Inside a 6 kV switch room, one bay holds the incoming cable and the other the switch. Please design the earthed wall between them.

Take the floor's top and the rear edge of the cell fronts as datum. The rear partition is 1220 mm back, and the room is 1926 mm high. Three bare busbars, 40 mm high and 8 thick, cross from bay to bay with their middle 1736 mm up. Their rear faces are 542, 392 and 242 mm back, and they must be lowered in from above. Bare parts need at least 90 mm to earth.

Two steel rails end at the wall's side and are held by it, with their front faces 670 mm back: a channel 80 high, centred 1736 mm up, and an angle 60 high, centred 876 mm up. They carry arresters and a cable. 120 are needed yearly.

The busbars decide the shape. One notch, open at the top, lets all three drop in. It runs from 122 to 660 mm back and down to 1596 mm above the floor. That leaves 112 mm in front of the foremost bar, 118 mm behind the rearmost and 120 mm below, all above the 90 mm asked for. Three separate windows would each need that margin, and the bars could not be lowered in.

Behind the notch, 10 mm of sheet remains before the upper rail's face, so the whole end of that rail still has metal to weld to.

The wall is 2 mm S235, laser-cut with the notch and folded 30 mm at both upright edges. The flanges stiffen it. It is welded in and powder coated with the housing.

The part in CadQuery (millimetres):

```python
"""Bay divider. Between the two bays, along X from the cell fronts; the busbars pass through its notch."""

import cadquery as cq

SKIN = 2
BASE_H = 100
FLOOR_T = 4
FLOOR_Z = BASE_H + FLOOR_T
WALL_TOP = 2030
WALL_H = WALL_TOP - FLOOR_Z
HV_WALL_Y = 1650
FRONT_D = 30  # flanges of the cell fronts, and of this wall
CELL_Y, SWITCH_Y = 400, 1100  # from the front wall
POST_H = 120
BAR_T = 8
FACE_Y = -POST_H - BAR_T  # rear face of the rearmost busbar, from the rails' front faces
HV_BUS_Z = 1840
HV_BUS_STEP = 150

start = CELL_Y + FRONT_D
length, rail = HV_WALL_Y - start, SWITCH_Y - start

# Sheet folded into a channel, with an inside bend radius of SKIN
inside = (
    cq.Workplane("XY", origin=(SKIN, SKIN, 0))
    .box(length - 2 * SKIN, FRONT_D - SKIN, WALL_H, centered=False)
    .edges("|Z and <Y")
    .fillet(SKIN)
)
part = (
    cq.Workplane("XY")
    .box(length, FRONT_D, WALL_H, centered=False)
    .edges("|Z and <Y")
    .fillet(2 * SKIN)
    .cut(inside)
)

# Notch for the busbars
x0, x1 = rail + FACE_Y - 2 * HV_BUS_STEP - 120, rail - 10
z0 = HV_BUS_Z - FLOOR_Z - 140
notch = cq.Workplane("XY", origin=(x0, 0, z0)).box(x1 - x0, SKIN, WALL_H - z0, centered=False)

result = part.cut(notch)
```
